This is the fixed half of an oven door's hinge. The upright pin is 8 mm in diameter and 254 long, with its axis 27.35 mm ahead of a flat front panel. Heights are from the pin's lower end. The door's knuckles occupy 20.5 to 71.3, 122.1 to 172.9 and 223.7 to 254, and must rest on this part, which also keeps the pin from dropping or turning. The panel has M4 threads 13 mm right of the axis at heights 42, 127 and 212. When shut, the door covers that area from 6.75 mm right of the axis, leaving 5.5 mm in front of the panel. The door weighs about 3.2 kg, centred 139 mm from the pin. We need 500 a year.

The leaf is one piece of 2 mm steel, laser cut, curled round the pin, run straight back to the panel and folded into a foot. The foot lies behind the shut door. With a button head on it, it takes 4.2 mm of the 5.5 mm available.

Three knuckles fill the spaces left by the door's. The lowest, 20.5 mm high, is curled to 8 mm and grips the pin. The upper two have an 8.3 mm bore, so the pin slides through even if they are slightly out of line. Gaps of 0.8 mm above the door's knuckles make sure that it rests on those below.

The door's weight pulls the top knuckle sideways with 31 × 139 / 188 = 23 N. On a 26 mm lever, a strip 50 mm wide sees about 18 MPa. The foot's three holes are 4.5 mm, for adjustment.

CAD program (OpenSCAD, mm):

```openscad
// Frame leaf.

$fn = 96;

DOOR_Y = -33.5;
LEAF_T = 2;
BEND_R = 1.5;
CLEAR = 4.5;  // hole for a 4 mm screw
PIN_D = 8;
PIN_PLAY = 0.3;
CURL = 300;
LEAF_ROOT = 7;
HINGE_L = 254;
KNUCKLE = 50.8;
FIRST_KNUCKLE = 20.5;
KNUCKLE_GAP = 0.8;
KNUCKLE_R = (PIN_D + PIN_PLAY) / 2 + LEAF_T;
HINGE_Y = DOOR_Y + KNUCKLE_R;
HINGE_SCREWS = [for (k = [-1:1]) [13, HINGE_L / 2 + k * 85]];
LEAF_END = 20.5;
eps = 0.01;

// Centre lines of the sheet's two legs
x = -(PIN_D + LEAF_T) / 2;
y = -HINGE_Y - LEAF_T / 2;

function arc(r, start, end, c = [0, 0], n = 24) =
    [for (i = [0:n]) let (a = start + i * (end - start) / n) c + r * [cos(a), sin(a)]];

module folded() {
    middle_r = BEND_R + LEAF_T / 2;
    c = [x + middle_r, y - middle_r];
    polygon(concat(
        [[x - LEAF_T / 2, 0]],
        arc(BEND_R + LEAF_T, 180, 90, c),
        [[LEAF_END, y + LEAF_T / 2], [LEAF_END, y - LEAF_T / 2]],
        arc(BEND_R, 90, 180, c),
        [[x + LEAF_T / 2, 0]]
    ));
}

module curl(r, t, start, angle) {
    polygon(concat(
        arc(r + t, start, start + angle, n = 80),
        arc(r, start + angle, start, n = 80)
    ));
}

// Takes away every second knuckle. The door's knuckles rest on the frame's, with play above them.
module notch_knuckles() {
    ends = concat([0], [for (k = [0:4]) FIRST_KNUCKLE + k * KNUCKLE], [HINGE_L]);
    for (i = [1:2:5])
        translate([-LEAF_ROOT, -LEAF_ROOT, ends[i]])
            cube([2 * LEAF_ROOT, 2 * LEAF_ROOT, ends[i + 1] + KNUCKLE_GAP - ends[i]]);
}

difference() {
    union() {
        linear_extrude(HINGE_L) folded();

        // only the short lowest knuckle grips the pin
        linear_extrude(FIRST_KNUCKLE + eps) {
            folded();
            curl(PIN_D / 2, LEAF_T, 180, CURL);
        }

        translate([0, 0, FIRST_KNUCKLE + KNUCKLE])
            linear_extrude(3 * KNUCKLE + eps) {
                folded();
                translate([PIN_PLAY / 2, 0])
                    curl((PIN_D + PIN_PLAY) / 2, LEAF_T, 180, CURL);
            }
    }

    notch_knuckles();

    for (p = HINGE_SCREWS)
        translate([p[0], y, p[1]])
            rotate([90, 0, 0])
                cylinder(d = CLEAR, h = 2 * LEAF_T, center = true);
}
```
